- Purpose: a cooling fan for a dummy engine in a model excavator, visible when the rear doors are open. It is for show and need not move air.
- Shaft: the end of a 4.8 mm plastic cross axle with 1.84 mm ribs; push fit by hand, no other fixing.
- Speed: up to 330 rpm, either way. A finger may stop it; the motor can then give about 0.08 N m.
- Space, from the fan's middle on the axle: roof 20 mm above, a bush 4 mm in front, doors 12 mm behind.
- Quantity: 40,000 a year.

Since the fan only has to look right, the blades are shaped for the simplest mould. Six straight blades reach 14 mm from the axis, about 6 mm clear of the roof.

Each blade is a slanted section, 5.2 mm wide and 3 mm deep. It looks pitched, but its two edges lie on the middle plane and every broad face can be seen from either the front or the back. Two mould halves therefore form it in ABS with no side cores. The flats at a blade's edges and tip, up to 1.5 mm deep in each half, would drag in the mould if they were parallel to its pull: they have the hub's 0.6° of draft, which takes off less than 0.02 mm. The tips get theirs from a cone in each half, which also rounds them. At up to 2.2 mm thick, with blunt edges, a blade bears a finger: 0.08 N m is under 6 N at the tip.

The hub is 9.2 mm across and 5 mm long, so it stays 1.5 mm behind the bush. Its cross-shaped hole nips the axle by 0.03 mm over a short waist, which holds the fan yet lets it be pulled off by hand.

The model, in CadQuery:

```python
"""Fan. The axle runs along z, and the fan's middle is the origin."""

import math
import cadquery as cq

GRID = 8.0
AXLE_D = 4.8
AXLE_RIB = 1.84
AXLE_GRIP, AXLE_SEAT = 0.03, 0.6  # a keyed hole nips the tips of the ribs by so much, over this length only: an axle slides in it with about 10 N. The moulds of such kits hold 0.01
AXLE_FLANK_PLAY, AXLE_MOUTH_PLAY = 0.04, 0.12  # over the ribs' flanks there; all round at the mouths
BUSH_D = 7.2
DRAFT = 0.6
SLOPE = math.tan(math.radians(DRAFT))
GEAR_W = 5.0
FAN_R, FAN_BLADES = 14.0, 6


def turned(profile):
    """A solid of revolution about z from (radius, z) points."""
    return cq.Workplane("XZ").polyline(profile).close().revolve(360, (0, 0, 0), (0, 1, 0))


def barrel(radius, long):
    """A round post that has the radius at z = 0, and narrows by the draft toward both ends."""
    end_r = radius - SLOPE * long / 2
    return turned([(0, -long / 2), (end_r, -long / 2), (radius, 0), (end_r, long / 2), (0, long / 2)])


def keyed_hole(long=GRID):
    """An axle hole: a short waist that grips, with a lead-in from both ends."""
    def taper(waist, mouth):
        return [(mouth / 2, -long / 2), (waist / 2, -AXLE_SEAT / 2), (waist / 2, AXLE_SEAT / 2), (mouth / 2, long / 2)]

    rib = taper(AXLE_RIB + AXLE_FLANK_PLAY, AXLE_RIB + AXLE_MOUTH_PLAY)
    outline = rib + [(-r, z) for r, z in rib[::-1]]
    ribs = [cq.Workplane(plane).polyline(outline).close().extrude(AXLE_D, both=True) for plane in ("XZ", "YZ")]
    core = turned([(0, -long / 2), *taper(AXLE_D - AXLE_GRIP, AXLE_D + AXLE_MOUTH_PLAY), (0, long / 2)])
    return ribs[0].union(ribs[1]).intersect(core)


blade = [(-2.6, 0), (-2.6, -0.5), (-1.6, -1.5), (2.6, -0.4), (2.6, 0), (2.6, 0.5), (1.6, 1.5), (-2.6, 0.4)]
blade = [(y - math.copysign(SLOPE * z, y), z) for y, z in blade]  # the edges lean in by the draft, both ways from the middle plane
blade_solid = cq.Workplane("YZ", origin=(3.6, 0, 0)).polyline(blade).close().extrude(FAN_R)  # too long, until they are trimmed

fan = barrel(BUSH_D / 2 + 1, GEAR_W)
for k in range(FAN_BLADES):
    fan = fan.union(blade_solid.rotate((0, 0, 0), (0, 0, 1), 360 * k / FAN_BLADES))

result = fan.intersect(barrel(FAN_R, GRID)).cut(keyed_hole())
```
